- Joins a screwdriver's motor plate and nozzle to the rail block on which they float.
- Datum: bit axis x = y = 0, y to the rear; z = 0 is the motor's mounting face.
- Motor plate: underside at z = -11, M4 screws at x = ±21, y = 41 and 52, and two 4 mm dowels at x = ±11, y = 42.
- Rail block: front face at y = 58, four M3 threads 20 × 20 mm apart, centred at z = -35.
- Nozzle: a 30 mm neck from z = -72 to -56, with its shoulder at z = -72. A separate half clamp closes on it from the front, with M4 screws at x = ±22, z = -64.5.
- A 32 mm coupling turns between z = -44 and -14.
- The unit rises through a notch 59 mm wide.
- Loads: up to 140 N up the bit, taken by a stop at y = 60 once the float is used up; 3.8 N m of torque.
- 600 a year.

Motor and nozzle must stay in line, so one piece holds both. I mill it from 6061-T6: from above for the pocket and half the nozzle's seat, then from below and from the front.

- **Collar:** 15 mm high, bored to the neck's 30 mm. Its face stops 0.5 mm short of the axis, so the half clamp squeezes the neck before the faces meet.
- **Pocket:** 38 mm wide, leaving 3 mm at each side of the coupling. It is open in front, where the coupling's screws are reached.
- **Rear wall:** the M3 screws are counterbored from the front and clamp only 5 mm, so short screws serve.
- **Width:** 56 mm passes the notch with 1.5 mm a side.

At the stop the push gives 140 × 60 / 20 / 2 = 210 N on a rail-block screw, and the torque 3,800 / 20 / 2 = 95 N. An M3 screw carries their sum of about 305 N easily. Two dowel holes locate the motor plate.

The part in build123d (millimetres):

```python
"""Driver bracket."""

import math
from dataclasses import dataclass
from functools import cache
from build123d import *

BOTH = (-1, 1)
UP = (0, 0, 1)
DOWN = (0, 0, -1)
FRONT = (0, -1, 0)
PITCH = {3: 0.5, 4: 0.7, 5: 0.8, 6: 1.0, 8: 1.25, 16: 2.0}
CLEARANCE = {3: 3.4, 4: 4.5, 5: 5.5, 6: 6.6, 8: 9.0}
COUNTERBORE = {3: 6.5, 4: 8.0, 5: 10.0, 6: 11.0, 8: 15.0}
COUNTERSINK = 2.24  # times the thread, ISO 10642
DRILL_POINT = 140
DOWEL_D = 4
DOWEL_L = 8
REAMED = 0.1
CARRIER_Z = 19  # with Z_WEB, SLIDE_T and BIT_Y it gives FLOAT_Y, the face that the block's rail is screwed to
BLOCK_H = 13
LONG_BLOCK = (45.4, 20)
Z_WEB = 8
SLIDE_T = 10
SLIDE_Y = -Z_WEB - CARRIER_Z
BIT_Y = -108
FLOAT_Y = SLIDE_Y - SLIDE_T - BIT_Y
FLOAT_BLOCK_Z = -35
PLATE_T, BRACKET_W, BRACKET_Z, COLLAR_T = 11, 56, -72, 15
NECK_D = 30


def pairs(a, b):
    """The four corners of a rectangle about the origin."""
    return [(i * a, j * b) for i in BOTH for j in BOTH]


def facing(point, way):
    return Plane(point, z_dir=way).location


def point_of(frame, *point):
    return tuple(round(v, 3) for v in (frame * Pos(*point)).position)


def way_of(frame, way):
    return tuple(round(b - a, 4) for a, b in zip(frame.position, (frame * Pos(*way)).position))


def block(x0, x1, y0, y1, z0, z1, mode=Mode.ADD):
    with Locations(((x0 + x1) / 2, (y0 + y1) / 2, (z0 + z1) / 2)):
        Box(abs(x1 - x0), abs(y1 - y0), abs(z1 - z0), mode=mode)


def rods(d, length, way, points, mode=Mode.ADD):
    """Cylinders that start at the points and run along way."""
    with Locations(*[facing(p, way) for p in points]):
        Cylinder(d / 2, length, align=(Align.CENTER, Align.CENTER, Align.MIN), mode=mode)


def holes(d, depth, way, points):
    rods(d, depth, way, points, Mode.SUBTRACT)


def outline(points):
    """A polygon as a face in the XY plane; a third number rounds that corner."""
    with BuildSketch() as sketch:
        Polygon(*[p[:2] for p in points], align=None)
        for x, y, radius in (p for p in points if len(p) == 3):
            fillet(sketch.vertices().sort_by_distance((x, y, 0))[0], radius)
    face = sketch.face()
    return face if face.normal_at().Z > 0 else -face


def prism(points, depth, plane=Plane.XY, mode=Mode.ADD):
    extrude(plane * outline(points), amount=depth, dir=plane.z_dir, mode=mode)


def mirrored(half):
    """A whole outline from its right half."""
    return [*half, *[(-p[0], *p[1:]) for p in reversed(half)]]


def turned(points, mode=Mode.ADD):
    """A body of revolution about Z, from (radius, z) corners."""
    revolve(Plane.XZ * outline(points), Axis.Z, mode=mode)


def level(z):
    return Plane.XY.offset(z)


@dataclass
class Screws:
    """A pattern of like screws. points: where the heads bear; grip: what they clamp; sunk: depth of the counterbore."""

    head: str
    d: int
    length: float
    grip: float
    up: tuple
    points: list
    sunk: float = 0
    locked: bool = False

    @property
    def name(self):
        return f"{self.head} screw {'M' * (self.d in PITCH)}{self.d}x{self.length}" + " with thread lock" * self.locked

    def seen_from(self, frame, sunk=None):
        return Screws(self.head, self.d, self.length, self.grip, way_of(frame, self.up),
            [point_of(frame, *p) for p in self.points], self.sunk if sunk is None else sunk)

    def threads(self, depth):
        """The tapped holes that a bought part has for these screws."""
        return [thread(False, self.d, Vector(p) - Vector(self.up) * self.grip, Vector(p) - Vector(self.up) * (self.grip + depth)) for p in self.points]


def thread(male, d, start, end, pitch=None):
    return {"male": male, "d": d, "pitch": pitch or PITCH[d], "from": [round(v, 3) for v in start], "to": [round(v, 3) for v in end]}


@cache
def hole_form(*corners):
    with BuildPart() as form:
        turned([(0, corners[0][1]), *corners, *([(0, corners[-1][1])] if corners[-1][0] else [])])
    return form.part


def sink(form, screws):
    with Locations(*[facing(p, screws.up) for p in screws.points]):
        add(form, mode=Mode.SUBTRACT)


def clearance(*patterns):
    """Clearance holes, with their counterbores or countersinks."""
    for s in patterns:
        r, rim = CLEARANCE[s.d] / 2, COUNTERSINK * s.d / 2
        mouth = [(rim, 0), (r, r - rim)] if s.head == "Countersunk" else [(COUNTERBORE[s.d] / 2, s.sunk), (COUNTERBORE[s.d] / 2, 0), (r, 0)] if s.sunk else [(r, 0)]
        sink(hole_form(*mouth, (r, -s.grip)), s)


def blind_form(d, top, engaged):
    """A blind tapped hole: thread, the drilled room under it, and the drill's point."""
    depth = math.ceil(engaged + 1.5 * PITCH[d])
    drilled, core = depth + math.ceil(4 * PITCH[d]) / 2 + 0.5, round(d - PITCH[d], 1) / 2
    return hole_form((d / 2, top), (d / 2, top - depth), (core, top - depth), (core, top - drilled),
        (0, top - drilled - core / math.tan(math.radians(DRILL_POINT / 2))))


def tapped(*patterns, through=0):
    """Tapped holes: blind, or through a wall of that thickness."""
    for s in patterns:
        sink(hole_form((s.d / 2, -s.grip), (s.d / 2, -s.grip - through)) if through else blind_form(s.d, -s.grip, s.length - s.grip), s)


def reamed(up, points, d=DOWEL_D, engaged=DOWEL_L / 2):
    """Blind holes for the end of a dowel, with their mouths at the points."""
    r, depth = d / 2, engaged + 0.5
    core, drilled = r - REAMED / 2, depth + 0.6
    with Locations(*[facing(p, up) for p in points]):
        add(hole_form((r, 0), (r, -depth), (core, -depth), (core, -drilled), (0, -drilled - core / math.tan(math.radians(DRILL_POINT / 2)))), mode=Mode.SUBTRACT)


def block_screws(kind):
    return Screws("Cap", 3, 8, 5, UP, [(x, y, BLOCK_H + 5) for x, y in pairs(kind[1] / 2, 10)])


FLOAT_BLOCK_AT = Plane((0, FLOAT_Y, FLOAT_BLOCK_Z), x_dir=DOWN, z_dir=FRONT).location
PLATE_DOWELS = [(k * 11, 42, -PLATE_T) for k in BOTH]
PLATE_SCREWS = Screws("Cap", 4, 12, 5, UP, [(k * 21, y, 5 - PLATE_T) for k in BOTH for y in (41, 52)], sunk=PLATE_T - 5)
COLLAR_SCREWS = Screws("Cap", 4, 25, 15.5, FRONT, [(k * 22, -15, BRACKET_Z + COLLAR_T / 2) for k in BOTH], sunk=4)


@cache
def make_driver_bracket():
    x, ledge = BRACKET_W / 2, BRACKET_Z + COLLAR_T
    with BuildPart() as bracket:
        block(-x, x, 0.5, FLOAT_Y - BLOCK_H, BRACKET_Z, -PLATE_T)
        prism(mirrored([(x, 0), (x, 14), (19, 14), (19, 36, 8.5)]), -ledge, level(ledge), Mode.SUBTRACT)
        holes(NECK_D, COLLAR_T, UP, [(0, 0, BRACKET_Z)])
        clearance(block_screws(LONG_BLOCK).seen_from(FLOAT_BLOCK_AT, 22))
        tapped(PLATE_SCREWS, COLLAR_SCREWS)
        reamed(UP, PLATE_DOWELS)
    return bracket.part


result = make_driver_bracket()
```
